This shaft carries one propeller of a 140 g quadcopter. Take heights from the underside of its drive gear.

The acetal gear's hub, bore 1.96 mm, reaches from 0 to 3.5 mm and is pressed on from above. A loose washer, 2.1 mm in bore, 3.2 mm across and 0.3 mm thick, lies between it and the lower bearing. Two ball bearings of 2 mm bore sit at 3.8 to 6.3 mm and 23.4 to 25.9 mm. The propeller hub occupies 26.2 to 33.7 mm. Its bore is 2.04 mm, and from 28.5 mm up it has a flat 0.72 mm from the axis. A cover plate starts at 35.6 mm; below the gear there is plenty of room.

The rotor turns at up to 7,200 rpm with 6 mN m, and lifts 0.54 N. That lift must reach the lower bearing through the gear without relying on the gear's press fit. The propeller hub has to come off upward for repairs. Outdoor use, damp included. 400,000 a year.

Lift pulls the shaft up, so it gets a head underneath, 3.4 mm across and 0.7 mm thick, that pushes gear and washer against the lower bearing. A pin with a head is cold-headed from wire in seconds, which suits 400,000 a year; turning it from bar would waste most of a 3.4 mm rod. Flat and groove are cut afterwards, and the shank is ground to 2 mm, +0/−0.006 mm, for the bearings. Stainless steel 304 stands the damp.

The bearings fix the 2 mm diameter. Above the head the shaft is 35 mm long and ends 0.6 mm below the cover plate.

A flat 0.3 mm deep, from 28.5 mm to the end, drives the propeller hub. Even taken as a round bar of 1.7 mm, the shaft there sees only 16 × 6 / (π × 1.7³) = 6 MPa in torsion.

On a smooth shaft the gear's 6 mN m would rest on the press fit alone, and acetal creeps and loosens in warmth. So a straight knurl of 20 teeth runs from 0.6 to 3.1 mm, inside the gear's hub and clear of the bearings. It measures 2.06 mm across its crests and 1.94 mm across its roots, and bites 0.05 mm deep into the gear's bore. The torque is 6 N at 1 mm radius, and presses the teeth's flanks with only 6 / (20 × 2.5 × 0.05) = 2.4 MPa. The knurl is rolled after the grinding, which would take its crests off.

A groove of 1.5 mm diameter and 0.5 mm width starts level with the hub's top. It takes a 0.4 mm DIN 6799 clip, which carries the lift and can be prised off. The tip is chamfered 0.2 mm to enter the bores.

CAD program (CadQuery, mm):

```python
"""Rotor shaft. z = 0 is the gear's underside; the constants that end in _Z are heights above the craft's floor, where that underside lies at 30."""

import math
import cadquery as cq

GEAR_HUB_Z = (30, 33.5)
SHAFT_D, SHAFT_LENGTH, SHAFT_HEAD, SHAFT_POINT = 2, 35, (3.4, 0.7), 0.2
SHAFT_KNURL, KNURL_D, KNURL_TEETH = (0.6, 3.1), (1.94, 2.06), 20  # its ends from the shaft's head, and its roots and crests
SHAFT_FLAT = 0.7
SHAFT_FLAT_Z = 58.5
CLIP_BORE, CLIP_D, CLIP_THICK = 1.5, 4, 0.4  # DIN 6799 size 1.5
HUB_Z = (62.5, 63.7)
CLIP_GROOVE = [round(HUB_Z[1] - GEAR_HUB_Z[0] + z, 2) for z in (0, CLIP_THICK + 0.1)]  # from the shaft's head


def ring(bore, d, z0, z1):
    return cq.Workplane("XY", origin=(0, 0, z0)).circle(d / 2).circle(bore / 2).extrude(z1 - z0)


def box(x0, x1, y0, y1, z0, z1):
    return cq.Workplane("XY", origin=(x0, y0, z0)).box(x1 - x0, y1 - y0, z1 - z0, centered=False)


def knurl():
    """Straight teeth, rolled after grinding, that bite into the gear's bore."""
    points = []
    for k in range(2 * KNURL_TEETH):
        radius, angle = KNURL_D[k % 2] / 2, math.pi * k / KNURL_TEETH
        points.append((radius * math.cos(angle), radius * math.sin(angle)))
    z0, z1 = SHAFT_KNURL
    return cq.Workplane("XY", origin=(0, 0, z0)).polyline(points).close().extrude(z1 - z0)


def make_rotor_shaft():
    """A headed pin: a knurl takes the gear's torque, a flat drives the hub, a clip takes its lift, and the head carries that into the gear."""
    (head_d, head), r = SHAFT_HEAD, SHAFT_D / 2
    return (
        cq.Workplane("XZ")
        .polyline([(0, -head), (head_d / 2 - 0.2, -head), (head_d / 2, 0.2 - head), (head_d / 2, 0), (r, 0),
                   (r, SHAFT_LENGTH - SHAFT_POINT), (r - SHAFT_POINT, SHAFT_LENGTH), (0, SHAFT_LENGTH)])
        .close()
        .revolve(360, (0, 0, 0), (0, 1, 0))
        .cut(ring(KNURL_D[0] - 0.1, CLIP_D, *SHAFT_KNURL))  # room for the knurl's roots
        .union(knurl())
        .cut(ring(CLIP_BORE, CLIP_D, *CLIP_GROOVE))
        .cut(box(SHAFT_FLAT, r + 1, -r, r, SHAFT_FLAT_Z - GEAR_HUB_Z[0], SHAFT_LENGTH))
    )


result = make_rotor_shaft()
```
